At each end of a motor's stator stack, the end turns of twelve needle-wound coils must be kept off the iron and in shape. From the stack's end face and axis, the teeth are 6.5 mm wide and stand every 30° from 0°, the bore is 45.6 mm, the slots reach 42 mm out, 2.5 mm holes lie on an 86 mm circle at 30, 150 and 270°, and slot liners stand out 3 mm; 1.3 mm wire is wound with turn centres 28.2 to 40.8 mm from the axis and end turns up to 12.6 mm high. The stator slides into a housing whose bore round these ends is at least 91 mm across, guided by a 4 mm pin in a keyway at 90° whose floor is 43.5 mm out, and at the rear a wiring board rests 14 mm from the stack; the winding runs hot, and 20,000 are needed a year.

Hot copper and thin walls call for PPS-GF40, injection moulded and parted on the face that lies on the stack. One shape serves both ends.

Each tooth gets a saddle as wide as the tooth, with a half-round top 6.5 mm high, so the wire bends round a 3.25 mm radius and not over a steel edge. Cores from below keep the saddle's walls near 2 mm. A cheek 2 mm thick and 9.5 mm high stops the turns from slipping into the bore.

Outside the coils stands a rim of 89.5 mm diameter and 14 mm height, which clears the housing and supports the wiring board. A gap in it narrows from 9 mm at the mouth to 5 mm at the stack and leads the pin into the keyway. Three 2.4 mm pegs locate the piece until varnish bonds it. They enter their holes in any of three positions, so the gap must be set over the keyway first; with the piece turned by 120°, the rim would strike the pin.

The part in FreeCAD (millimetres):

```python
"""End insulator."""

import math
import FreeCAD as App
import Part
from FreeCAD import Vector

LAND_H = 54
KEY_SCREW_L = 10
KEY_SCREW_SINK = 0.2
BREAK = 0.5  # lead-in chamfer
STATOR_BORE = 45.6
SLOTS, TOOTH_W, SLOT_FLOOR, SLOT_LIP, SLOT_MOUTH, SLOT_R = 12, 6.5, 42, 24.3, 3, 0.8
SLOT_PITCH = 360 / SLOTS
PEG_PCD, PEG_HOLE, PEG_L, PEGS = 86, 2.5, 2.5, 3
STATOR_KEYWAY_FLOOR = LAND_H - KEY_SCREW_SINK - KEY_SCREW_L - 0.3
LINER_T = 0.25
LINER_OVER = 3
INSULATOR_D, INSULATOR_BORE, INSULATOR_T, INSULATOR_WALL, INSULATOR_H = 89.5, 46.5, 1.5, 2.2, 14
SADDLE_CORE_AT, SADDLE_CORE = 34.5, (15, 2.8, 4.5)
FUNNEL = (5, 9)  # the gap in the insulator's rim that leads the pin into the keyway: at the stack, and at its mouth
WIRE = 1.3
WIRE_PITCH = 1.4
FIRST_TURN = 40.8
LAYERS = (range(0, 10), range(8, -1, -1), range(0, 5))  # the turns' places, counted from the yoke

X, Z = Vector(1, 0, 0), Vector(0, 0, 1)


def polar(radius, angle):
    return (radius * math.cos(math.radians(angle)), radius * math.sin(math.radians(angle)))


def turned(point, angle):
    c, s = polar(1, angle)
    return (point[0] * c - point[1] * s, point[0] * s + point[1] * c, *point[2:])


def circle_of(pcd, count, start=0):
    return [polar(pcd / 2, start + 360 * k / count) for k in range(count)]


def lean(height, angle):
    """What draft takes off a diameter over that height."""
    return 2 * abs(height) * math.tan(math.radians(angle))


PEG_HOLES = circle_of(PEG_PCD, PEGS, 270)


def outline(points, z=0):
    """A closed wire through (x, y) points; a third number rounds that corner."""
    corners = [Vector(p[0], p[1], z) for p in points]
    ends, arcs = [], []
    for i, corner in enumerate(corners):
        if len(points[i]) < 3:
            ends.append((corner, corner))
            arcs.append(None)
            continue
        radius = points[i][2]
        before = (corners[i - 1] - corner).normalize()
        after = (corners[(i + 1) % len(corners)] - corner).normalize()
        half = before.getAngle(after) / 2
        setback = radius / math.tan(half)
        start, end = corner + before * setback, corner + after * setback
        middle = corner + (before + after).normalize() * (radius / math.sin(half) - radius)
        ends.append((start, end))
        arcs.append(Part.Arc(start, middle, end).toShape())
    edges = []
    for i, arc in enumerate(arcs):
        if arc:
            edges.append(arc)
        edges.append(Part.LineSegment(ends[i][1], ends[(i + 1) % len(ends)][0]).toShape())
    return Part.Wire(edges)


def tapered_block(x, z, length, width, height, taper, radius=0):
    """A block centred on (x, 0) that narrows upward from z."""
    sections = []
    for rise in (0, height):
        taken = lean(rise, taper)
        dx, dy = (length - taken) / 2, (width - taken) / 2
        rounding = (radius - taken / 2,) if radius else ()
        points = [(x - dx, -dy), (x + dx, -dy), (x + dx, dy), (x - dx, dy)]
        sections.append(outline([(*p, *rounding) for p in points], z + rise))
    return Part.makeLoft(sections, True, True)


def around(shape, start=0):
    """Copies of a shape, one for each slot."""
    return [shape.rotated(Vector(0, 0, 0), Z, start + k * SLOT_PITCH) for k in range(SLOTS)]


def slot_side(along):
    """A point of the slot's upper flank, that far out along its tooth."""
    return turned((along, -TOOTH_W / 2), SLOT_PITCH / 2)


def mirrored(points):
    return [(x, -y, *rest) for x, y, *rest in reversed(points)]


def slot_points():
    half = math.radians(SLOT_PITCH / 2)
    lip = SLOT_LIP * math.tan(half) - TOOTH_W / 2 / math.cos(half)
    side = [(*slot_side(SLOT_FLOOR), SLOT_R), (SLOT_LIP, lip), (SLOT_LIP, SLOT_MOUTH / 2), (STATOR_BORE / 2 - 1, SLOT_MOUTH / 2)]
    return [*mirrored(side), *side]


inner, foot = INSULATOR_D - 2 * INSULATOR_WALL, FIRST_TURN - max(LAYERS[0]) * WIRE_PITCH - WIRE

# the saddle under the end turns
start, side, shoulder = foot - 1, TOOTH_W / 2, LINER_OVER + LINER_T
saddle_sides = Part.makePolygon([
    Vector(start, -side, shoulder),
    Vector(start, -side, 0),
    Vector(start, side, 0),
    Vector(start, side, shoulder),
])
saddle_top = Part.Arc(
    Vector(start, side, shoulder),
    Vector(start, 0, shoulder + side),
    Vector(start, -side, shoulder),
).toShape()
saddle = Part.Face(Part.Wire([*saddle_sides.Edges, saddle_top])).extrude(X * (inner / 2 - foot + 1.5))
# the cheek toward the bore
cheek = tapered_block(foot - 1, INSULATOR_T, 2, TOOTH_W, 8, 1)
tooth = saddle.fuse(cheek).removeSplitter()

taper = lean(INSULATOR_H, 1)
rim = Part.makeCone(INSULATOR_D / 2, (INSULATOR_D - taper) / 2, INSULATOR_H)
rim = rim.cut(Part.makeCone(inner / 2, (inner + taper) / 2, INSULATOR_H))

# the funnel
funnel = Part.Face(Part.makePolygon([
    Vector(-FUNNEL[0] / 2, 0, 0),
    Vector(FUNNEL[0] / 2, 0, 0),
    Vector(FUNNEL[1] / 2, 0, INSULATOR_H),
    Vector(-FUNNEL[1] / 2, 0, INSULATOR_H),
    Vector(-FUNNEL[0] / 2, 0, 0),
])).extrude(Vector(0, INSULATOR_D, 0))
rim = rim.cut(funnel)

slot = Part.Face(outline(slot_points())).extrude(Z * INSULATOR_T)
floor = Part.makeCylinder(STATOR_KEYWAY_FLOOR, INSULATOR_T)
floor = floor.cut(Part.makeCylinder(INSULATOR_BORE / 2, INSULATOR_T))
floor = floor.cut(around(slot, SLOT_PITCH / 2))

insulator = rim.fuse(floor).removeSplitter()
insulator = insulator.multiFuse(around(tooth)).removeSplitter()

# the saddles are cored from below
core = tapered_block(SADDLE_CORE_AT, 0, *SADDLE_CORE, 3, 1)
insulator = insulator.cut(around(core))

pegs = []
for x, y in PEG_HOLES:
    shank = Part.makeCone((PEG_HOLE - 0.1) / 2, (PEG_HOLE - 0.15) / 2, PEG_L - BREAK, Vector(x, y, 0), -Z)
    tip = Part.makeCone((PEG_HOLE - 0.15) / 2, (PEG_HOLE - 0.9) / 2, BREAK, Vector(x, y, BREAK - PEG_L), -Z)
    pegs.append(shank.fuse(tip))
insulator = insulator.multiFuse(pegs).removeSplitter()

result = insulator
Part.show(result)
```
